Between a robot's tool face and the plate of a small horn antenna we need an intermediate piece. Datum is the robot's face, with its centre as origin.

Robot side, to ISO 9409-1-50-4-M6: a 31.5 mm recess, 6 mm deep; four M6 threads on a 50 mm circle at 45° to the axes, only 9.6 mm deep; and a 6 mm pin at (0, 25), standing 8 mm proud.

Antenna side: a flat plate, 96 mm along x, 50 mm along y and 5 mm thick. It is held by two M5 × 12 countersunk screws at x = ±32 mm, put in from the antenna's side. The plate covers the M6 positions, so nothing may stand up there.

Antenna and plate weigh less than 0.3 kg. The horn's direction must come back after the piece has been removed. Indoors, 1,000 a year.

The two screw patterns can't share holes, and the plate hides the robot's screws. So this piece is bolted on first and the plate second.

It is a disc of 76 mm diameter and 16 mm thickness, turned from 6061-T6 bar. The thickness splits in two. The lower 8 mm are clamped, so M6 × 16 screws enter the robot by 8 mm and stay clear of the threads' 9.6 mm end. The upper 8 mm hold the 6 mm heads, 2 mm below the surface.

A 31.45 mm spigot, 4 mm long, centres the disc in the recess without touching its floor. A 6.1 mm hole over the pin sets the angle, so the horn returns to its direction.

Two M5 threads run right through at ±32 mm; the plate's screws engage by 7 mm. The diameter leaves 3.5 mm of metal outside them. Load plays no part at 0.3 kg.

The part in FreeCAD (millimetres):

```python
"""Tool adapter."""

import math

import FreeCAD as App
import Part
from FreeCAD import Vector

CLEAR = {3: 3.4, 4: 4.5, 5: 5.5, 6: 6.6, 8: 8.5}
COUNTERBORE = {3: 6.5, 4: 8, 5: 10, 6: 11, 8: 14}
SLIP = 0.025
LEAD_IN = 0.5
ISO_CIRCLE_R = 25
ISO_RECESS_R = 15.75
ADAPTER_R, ADAPTER_THICK, ADAPTER_SCREW_R, ADAPTER_PIN_HOLE = 38, 16, 32, 6.1


def half_section(*corners):
    """Half the section of a round piece, from (radius, z) corners. A third number chamfers the corner."""
    points = []
    for k, corner in enumerate(corners):
        here = Vector(corner[0], 0, corner[1])
        if len(corner) == 3:
            for other in (corners[k - 1], corners[(k + 1) % len(corners)]):
                along = (Vector(other[0], 0, other[1]) - here).normalize()
                points.append(here + along * corner[2])
        else:
            points.append(here)
    return Part.Face(Part.makePolygon(points + [points[0]]))


def drum(r, z0, z1, x=0, y=0):
    return Part.makeCylinder(r, z1 - z0, Vector(x, y, z0))


def polar(radius, count, start=0):
    angles = [math.radians(start + k * 360 / count) for k in range(count)]
    return [(radius * math.cos(a), radius * math.sin(a)) for a in angles]


section = half_section((0, -4), (ISO_RECESS_R - SLIP, -4, LEAD_IN), (ISO_RECESS_R - SLIP, 0), (ADAPTER_R, 0, 1), (ADAPTER_R, ADAPTER_THICK, 1), (0, ADAPTER_THICK))
adapter = section.revolve(Vector(0, 0, 0), Vector(0, 0, 1), 360)

for x, y in polar(ISO_CIRCLE_R, 4, 45):
    adapter = adapter.cut(drum(CLEAR[6] / 2, 0, ADAPTER_THICK, x, y))
    adapter = adapter.cut(drum(COUNTERBORE[6] / 2, ADAPTER_THICK / 2, ADAPTER_THICK, x, y))
adapter = adapter.cut(drum(ADAPTER_PIN_HOLE / 2, 0, ADAPTER_THICK, 0, ISO_CIRCLE_R))
for x, y in polar(ADAPTER_SCREW_R, 2):
    adapter = adapter.cut(drum(2.5, 0, ADAPTER_THICK, x, y))

result = adapter
Part.show(result)
```
